On each side of a wheelchair's base frame a short post holds up a 4 mm steel lug, to which a sloping strut is bolted. Taking the top of the 40 mm wide steel rail under the post's centre as datum, the lug has its inner face in the plane of the rail's outer face, begins 132 mm up and has its bolt at 198; the strut, 25 mm square, runs directly above the post with its underside at 182, falling 38 degrees to the front. When somebody sits on the seat's front edge, the seat pushes the lug forward with 230 N at a height of 232 mm. Ten posts are needed a year.

The post needs a flat outer face for the lug and a square foot on the rail, so it is 25 mm square tube with a 2 mm wall, in S235, sawn square at both ends and welded.

Its worst load is the push on the lug: 230 N at 232 mm is 53 Nm at the foot. The tube's 1,230 mm³ turn that into 43 MPa, even if the strut gave no help.

The length is a compromise between lug and strut. At 162 mm the post laps the lug by 30 mm, enough for a weld down each edge. The strut's underside is 182 mm up over the centre, but only 172 over the post's front face, so 10 mm remain there for a plug in the open top. The post has no holes.

CAD program (CadQuery, mm):

```python
"""Strut post. z = 0 is the floor; the rail's top, from which the brief measures, lies at z = 168."""

import cadquery as cq

TUBE, TUBE_WALL, TUBE_R = 25, 2, 3  # square steel tube
BASE_Z, BASE_H = 128, 40
STRUT_POST_TOP = 330


def box_section(w, h):
    return (
        cq.Sketch()
        .rect(w, h)
        .vertices()
        .fillet(TUBE_R)
        .reset()
        .face(
            cq.Sketch()
            .rect(w - 2 * TUBE_WALL, h - 2 * TUBE_WALL)
            .vertices()
            .fillet(TUBE_R - TUBE_WALL)
            .reset(),
            mode="s",
        )
    )


def sawn(section, start, end):
    """A length of stock along z."""
    return cq.Workplane("XY", origin=(0, 0, start)).placeSketch(section).extrude(end - start)


post = sawn(box_section(TUBE, TUBE), BASE_Z + BASE_H, STRUT_POST_TOP)

result = post
```
